Needed: 1,200,000 a year, four for each small quadcopter. The piece covers a rotor's gear and holds the upper bearing of its shaft. Heights are from the arm's underside, on the rotor's axis, in mm.

- Pod: rim at z 10.5, 18 across, with a bore of 16.0.
- Screws 1.4 × 10 from above at 9.5 on either side of the axis, heads 2.7 across, seated at z 11.5.
- Bearing: oiled bronze bush, 2 bore, 4 outside, 2 long, from z 12 to 14. The gear's hub, 3.8 across, pushes it upwards with 0.5 N in flight.
- Gear: 14.9 across, top at z 8.7 when lifted.
- Above: the rotor hub's 4.2 boss starts at z 15.4, and its 20 mm deck turns at z 18.3.
- Shaft speed 8,500 rpm; the gear needs the shaft upright.

Shaft alignment matters most here, so the bush's seat and the ring that centres the cap are formed in the same half of the mould. The ring is 15.9 mm across and reaches 1 mm into the pod's 16.0 mm bore. The seat is 3.98 mm, 0.02 mm tight on the bush, and its shoulder lies above the bush. Thrust therefore pushes the bush home instead of out.

I mould the cap in ABS with a 1 mm floor. The bush's boss is only 6.1 mm wide, so six radial spokes, each 1 mm thick, tie it to the outer rim and keep it from tipping. Their inner halves rise to z 16.9, which leaves 1.4 mm to the turning deck, and start outside the rotor hub's boss. The shaft passes through a 2.6 mm hole.

Two ears take the screws, and the rim is cut away above them for the heads.

The part in CadQuery (millimetres):

```python
"""Gear cap."""

import math
import cadquery as cq

WALL = 1.0
RIB = 1.0
FINE_DRAFT = 0.6
CORNER = 0.5
SIDES = (1, -1)  # left, right
SMALL_CLEAR, SMALL_BOSS = 1.6, 3.4
POD_D = 18
POD_RIM = 10.5
EAR_Y = 9.5
BUSH_BORE, BUSH_D, BUSH_L, BUSH_Z, BUSH_GRIP = 2, 4, 2, (2, 12), 0.02  # BUSH_Z: the undersides of the shaft's lower bush, in the arm, and of the cap's; the grip strains the seat by 0.5%, and the gear's hub keeps the cap's bush on its shoulder
CAP_RIM = 14.4


def slope(degrees):
    return math.tan(math.radians(degrees))


def block(x0, x1, y0, y1, z0, z1):
    """A block, true to size at z0, that widens by its draft toward z1."""
    length, width = x1 - x0, y1 - y0
    grow = 2 * abs(z1 - z0) * slope(FINE_DRAFT)
    return (
        cq.Workplane("XY", origin=((x0 + x1) / 2, (y0 + y1) / 2, z0))
        .rect(length, width)
        .workplane(offset=z1 - z0)
        .rect(length + grow, width + grow)
        .loft(ruled=True)
    )


r, floor, seat = POD_D / 2, POD_RIM + WALL, BUSH_Z[1] + BUSH_L

# half section (r, z)
profile = [
    (BUSH_D / 2 + 0.2, POD_RIM),
    (6.9, POD_RIM),
    (6.95, POD_RIM - 1),
    (7.8, POD_RIM - 1),
    (7.95, POD_RIM - 0.6),
    (7.95, POD_RIM),
    (r - 0.05, POD_RIM),
    (r - 0.15, CAP_RIM),
    (r - 1.1, CAP_RIM),
    (r - 1.15, floor),
    (6.5, floor),
    (6.4, 16.3),
    (5.4, 16.3),
    (5.3, floor),
    (3.15, floor),
    (3.05, seat + WALL),
    (BUSH_BORE / 2 + 0.3, seat + WALL),
    (BUSH_BORE / 2 + 0.3, seat),
    ((BUSH_D - BUSH_GRIP) / 2, seat),
    ((BUSH_D - BUSH_GRIP) / 2, BUSH_Z[1] + 0.2),
    (BUSH_D / 2 + 0.18, BUSH_Z[1] - 0.1),
]
section = (
    cq.Sketch()
    .polygon(profile + profile[:1])
    .vertices(cq.selectors.NearestToPointSelector((6.9, POD_RIM, 0)))
    .fillet(CORNER)
    .reset()
    .vertices(cq.selectors.NearestToPointSelector((r - 0.15, CAP_RIM, 0)))
    .fillet(0.6)
    .reset()
)
cap = cq.Workplane("XZ").placeSketch(section).revolve(360, (0, 0, 0), (0, 1, 0))

# spokes
inner = block(2.9, 5.9, -RIB / 2, RIB / 2, 16.9, floor - 0.1)
outer = block(5.8, r - 0.8, -RIB / 2, RIB / 2, CAP_RIM - 0.3, floor - 0.1)
for spoke in (inner, outer):
    for k in range(6):
        cap = cap.union(spoke.rotate((0, 0, 0), (0, 0, 1), 60 * k))

# the pockets' floors and corners
cap = cap.edges().filter(lambda e: abs(e.BoundingBox().zmin - floor) < 0.02).fillet(CORNER)

# screw ears
ears = cq.Workplane("XY", origin=(0, 0, POD_RIM)).pushPoints([(0, side * EAR_Y) for side in SIDES])
cap = cap.union(ears.circle((SMALL_BOSS - 0.1) / 2).extrude(WALL))
window = block(-1.6, 1.6, 7, 12, floor, 18)
cap = cap.cut(window).cut(window.rotate((0, 0, 0), (0, 0, 1), 180))
cap = cap.cut(ears.circle((SMALL_CLEAR - 0.1) / 2).extrude(WALL))

result = cap
```
